The case carries a 1.5 kg lithium-ion pack of 69 × 151 × 74 mm, with a 58 × 24 mm circuit 12 mm high on top, under the control box of a wearable robot, and must slide on from the right and come off by hand. It hangs on a 2.5 mm plate whose two wings, 90 mm long, stand 4 mm out from the box's 76 mm wide body; from the plate's middle and underside, a docking plug 27 mm wide hangs 14.5 mm down, 16 mm to the rear, between 52 and 69 mm to the left, with its pins pointing right at 9 mm depth. The case holds the socket for these pins, whose body of 20 × 8 mm sits behind a flange of 26 × 12 mm, 1.5 mm thick. A latch pin blocks the way 80.1 mm to the right, where a separate cap closes the case; it must resist fire and knocks, and 100 are needed a year.

Fire resistance and a hundred pieces a year lead to PC-ABS of grade V0, printed without a mould. The case is a sleeve with 3 mm walls, closed on the left and open on the right, where the pack goes in and the cap is cemented on. Its 70 mm wide room leaves the pack 0.5 mm on each side.

Two hooks, 90 mm long, run along the top and reach over the plate's wings. They have 0.4 mm of play in height and 0.3 mm at each wing's tip, so the case slides by hand. Below, each hook slopes back into the wall to spread the load.

The case is printed standing on its left end. The hooks' profile then lies within each layer, and the battery's weight does not pull the layers apart. The recess for the docking plug is open at the left and the top, so the plug enters as the case slides on; it and the lower ends of the hooks need support in printing.

With the cap cemented on and the socket glued in, gas from a failing cell could burst a case without a vent behind the wearer. The rear wall therefore has a slot of 20 × 10 mm above the pack, its middle 60 mm to the right of the plate's middle and 11.5 mm below the plate's underside, which lets the gas out away from the wearer. One of the pack's 5 Ah cells can blow out some 25 litres of hot gas, of about 0.5 kg/m³, in a second. Through 0.6 × 178 mm² of slot it runs at 234 m/s, which takes ½ × 0.5 × 234² = 13,700 Pa, or 0.14 bar; a round 10 mm hole would take 0.7 bar, and bend the walls with 31 MPa, where printed PC-ABS breaks at about 30 MPa. A stick-on vent membrane of 26 × 16 mm covers the slot outside. It must give way at 0.3 bar at most, which bends the 89 mm high walls with 0.5 × 0.03 × (89 ÷ 3)² = 13 MPa.

CAD program (FreeCAD, mm):

```python
"""Battery case. A sleeve, open at the right for its cap, with two hooks along its top, a recess for the dock at its leading end, the left, and a vent in its rear wall.
x runs to the rear, y to the right and z up; the middle of the plate's underside is at (5, 0, -79.5)."""

import FreeCAD as App
import Part
from FreeCAD import Vector

BLOCK_REAR = 43
CONTROL_FRONT = -33
CONTROL_LOW = -77
FLOOR_Z = CONTROL_LOW - 2.5
RAIL = 4
RAIL_HALF = 45
DOCK = (21, -52, -88.5)
BATTERY_LOW = -175
BATTERY_TOP = FLOOR_Z - 0.3
BATTERY_HALF = 80
CASE_WALL = 3
CEMENT = 0.1


def across(points, y0, y1):
    """A prism along y, its outline given in x and z."""
    corners = [Vector(x, y0, z) for x, z in points]
    return Part.Face(Part.makePolygon(corners + corners[:1])).extrude(Vector(0, y1 - y0, 0))


def box(x0, x1, y0, y1, z0, z1):
    return Part.makeBox(x1 - x0, y1 - y0, z1 - z0, Vector(x0, y0, z0))


def case_section(grow=0):
    x0, x1 = CONTROL_FRONT - grow, BLOCK_REAR + grow
    z0, z1 = BATTERY_LOW - grow, BATTERY_TOP + grow
    c = 2.2 + grow * 0.6
    return [(x0 + c, z0), (x1 - c, z0), (x1, z0 + c), (x1, z1 - c), (x1 - c, z1), (x0 + c, z1), (x0, z1 - c), (x0, z0 + c)]


def slot(y0, y1, z0, z1, x0, x1):
    """A slot along y with round ends, cut along x."""
    r = (z1 - z0) / 2
    a, b, c, d = Vector(x0, y0 + r, z0), Vector(x0, y1 - r, z0), Vector(x0, y1 - r, z1), Vector(x0, y0 + r, z1)
    wire = Part.Wire([
        Part.LineSegment(a, b).toShape(),
        Part.Arc(b, Vector(x0, y1, z0 + r), c).toShape(),
        Part.LineSegment(c, d).toShape(),
        Part.Arc(d, Vector(x0, y0, z0 + r), a).toShape(),
    ])
    return Part.Face(wire).extrude(Vector(x1 - x0, 0, 0))


x, y, z = DOCK
case = across(case_section(), -BATTERY_HALF, BATTERY_HALF - 2.5 - CEMENT)
for wall, way in ((CONTROL_FRONT, -1), (BLOCK_REAR, 1)):
    hook = [(-4, BATTERY_TOP), (RAIL + 0.3, BATTERY_TOP), (RAIL + 0.3, CONTROL_LOW + 0.1), (0.4, CONTROL_LOW + 0.1), (0.4, CONTROL_LOW + 3.5), (RAIL + 3.3, CONTROL_LOW + 3.5), (RAIL + 3.3, BATTERY_TOP - 3), (-4, BATTERY_TOP - 14)]
    case = case.fuse(across([(wall + way * out, up) for out, up in hook], -RAIL_HALF, RAIL_HALF))
case = case.removeSplitter()
case = case.cut(across(case_section(-CASE_WALL), CASE_WALL - BATTERY_HALF, BATTERY_HALF))
case = case.fuse(box(x - 17, BLOCK_REAR - 2, 1 - BATTERY_HALF, y + 6, z - 9, BATTERY_TOP - 1)).removeSplitter()
case = case.cut(box(x - 14, x + 14, -BATTERY_HALF, y + 1.5, z - 6.5, BATTERY_TOP))
case = case.cut(box(x - 10.1, x + 10.1, y, y + 6, z - 4.1, z + 4.1))
case = case.cut(slot(50, 70, FLOOR_Z - 16.5, FLOOR_Z - 6.5, BLOCK_REAR - CASE_WALL, BLOCK_REAR))  # vent, under a stick-on membrane

result = case.removeSplitter()
Part.show(result)
```
